- Drives the turntable of a rover's arm from an upright gearmotor.
- Datum: the gearbox's mounting face; heights go up from it.
- Motor shaft: 8 mm, 17 long, with a 2 x 2 x 14 key that stands 0.8 mm out. Pilot 16 mm across, 2 high.
- The motor hangs under a 6 mm plate with a 16.3 mm hole round the shaft. Low screw heads stand on the plate, on a 26 mm circle.
- Turntable gear: module 1, 126 teeth, 20 degrees, from 11 to 18 mm up. Centres 72 mm apart.
- The table's underside is 18 mm up.
- Turntable torque: 7.8 N m rated, 12 N m peak, at 30 degrees a second.
- Greased, behind a felt dust ring.
- One a year.

The centres settle the tooth count: 2 x 72 - 126 = 18 teeth at module 1, a 7:1 step. Eighteen teeth at 20 degrees also escape undercutting.

The teeth are 20 mm over their tips and wouldn't go into the plate's 16.3 mm hole. So the lower part is a plain 14 mm hub from 2.5 to 7 mm, just clear of the motor's pilot, and the teeth start above the plate. They end at 17 mm, level with the shaft and 1 mm under the table. Of the gear's 7 mm width, 6 mm is in mesh.

At peak the teeth carry 12 / 0.063 = 190 N. By the Lewis formula that bends them with 190 / (6 x 0.31) = 102 MPa. 42CrMo4 bears this without hardening, which saves a heat treatment and the grinding after it.

The blank is turned and reamed to 8 mm, hobbed, then broached for the key. Blackening is enough in grease. Retaining compound keeps it from creeping up the shaft.

The part in FreeCAD (millimetres):

```python
"""Slew pinion."""

from math import acos, cos, pi, radians, sin, tan

import FreeCAD as App
import Part
from FreeCAD import Vector

MOTOR_KEY = (2, 2, 14, 1.2)


def keyway_top(shaft, key):
    """How far the keyway of a hub reaches from the axis."""
    return shaft / 2 - key[3] + key[1] + 0.3


MOTOR_SHAFT = 8
MOTOR_SHAFT_L = 17
MODULE, BACKLASH, PINION_TEETH, GEAR_W = 1, 0.1, 18, 10
PINION_HUB, PINION_START, PINION_TEETH_Z = 14, 2.5, 7  # from the gearbox's face


def chamfered(section, size=0.4):
    """(diameter, z) corners, anticlockwise, as (radius, z) points with the outer corners broken; a third number is that corner's own chamfer."""
    corners, points = [Vector(c[0] / 2, c[1], 0) for c in section], []
    for k, here in enumerate(corners):
        come = (here - corners[k - 1]).normalize()
        go = (corners[(k + 1) % len(corners)] - here).normalize()
        leg = section[k][2] if len(section[k]) > 2 else size
        if leg and here.x and come.cross(go).z > 0.9:
            points += [here - come * leg, here + go * leg]
        else:
            points.append(here)
    return [(p.x, p.y) for p in points]


def half_section(section, size=0.4):
    points = [Vector(r, 0, z) for r, z in chamfered(section, size)]
    return Part.Face(Part.makePolygon(points + points[:1]))


def turn(section, size=0.4):
    return half_section(section, size).revolve(Vector(0, 0, 0), Vector(0, 0, 1), 360)


def keyway(shaft, key, start, length):
    return Part.makeBox(keyway_top(shaft, key), key[0], length, Vector(0, -key[0] / 2, start))


def polar(r, angle):
    return Vector(r * cos(angle), r * sin(angle), 0)


def gear_face(module, teeth, backlash=BACKLASH):
    """Involute teeth of 20 degrees, one centred on +x."""
    pitch, pressure = module * teeth / 2, radians(20)
    base, root, tip = pitch * cos(pressure), pitch - 1.25 * module, pitch + module

    def half(r):
        roll = acos(min(base / r, 1))
        return pi / 2 / teeth - backlash / 2 / pitch + tan(pressure) - pressure - tan(roll) + roll

    radii, edges = (max(base, root), pitch, tip), []
    for k in range(teeth):
        middle, step = 2 * pi * k / teeth, 2 * pi / teeth
        rise, fall = ([polar(r, middle + way * half(r)) for r in radii] for way in (-1, 1))
        foot, heel, following = (polar(root, a) for a in (middle - half(root), middle + half(root), middle + step - half(root)))
        if base > root:
            edges.append(Part.makeLine(foot, rise[0]))
        edges += [Part.Arc(*rise).toShape(), Part.makeLine(rise[2], fall[2]), Part.Arc(*fall[::-1]).toShape()]
        if base > root:
            edges.append(Part.makeLine(fall[0], heel))
        edges.append(Part.makeLine(heel, following))
    return Part.Face(Part.Wire(edges))


def tip_d(teeth):
    return MODULE * (teeth + 2)


def cut_teeth(body, teeth, z, width):
    """Takes the gaps between the teeth out of the blank."""
    gear = gear_face(MODULE, teeth).extrude(Vector(0, 0, width)).translated(Vector(0, 0, z))
    gaps = Part.makeCylinder(tip_d(teeth) / 2 + 1, width, Vector(0, 0, z)).cut(gear)
    return body.cut(gaps)


def blank(section, teeth):
    """The section with stock on the tips, which cut_teeth takes off."""
    return [(c[0] + 1, *c[1:]) if c[0] == tip_d(teeth) else c for c in section]


PINION_FOOT = [(MOTOR_SHAFT, PINION_START), (PINION_HUB, PINION_START), (PINION_HUB, PINION_TEETH_Z), (tip_d(PINION_TEETH), PINION_TEETH_Z, 0)]
SLEW_PINION_SECTION = [*PINION_FOOT, (tip_d(PINION_TEETH), MOTOR_SHAFT_L, 0), (MOTOR_SHAFT, MOTOR_SHAFT_L)]

part = turn(blank(SLEW_PINION_SECTION, PINION_TEETH))
part = cut_teeth(part, PINION_TEETH, PINION_TEETH_Z, GEAR_W)
part = part.cut(keyway(MOTOR_SHAFT, MOTOR_KEY, PINION_START, MOTOR_SHAFT_L - PINION_START))

result = part
Part.show(result)
```
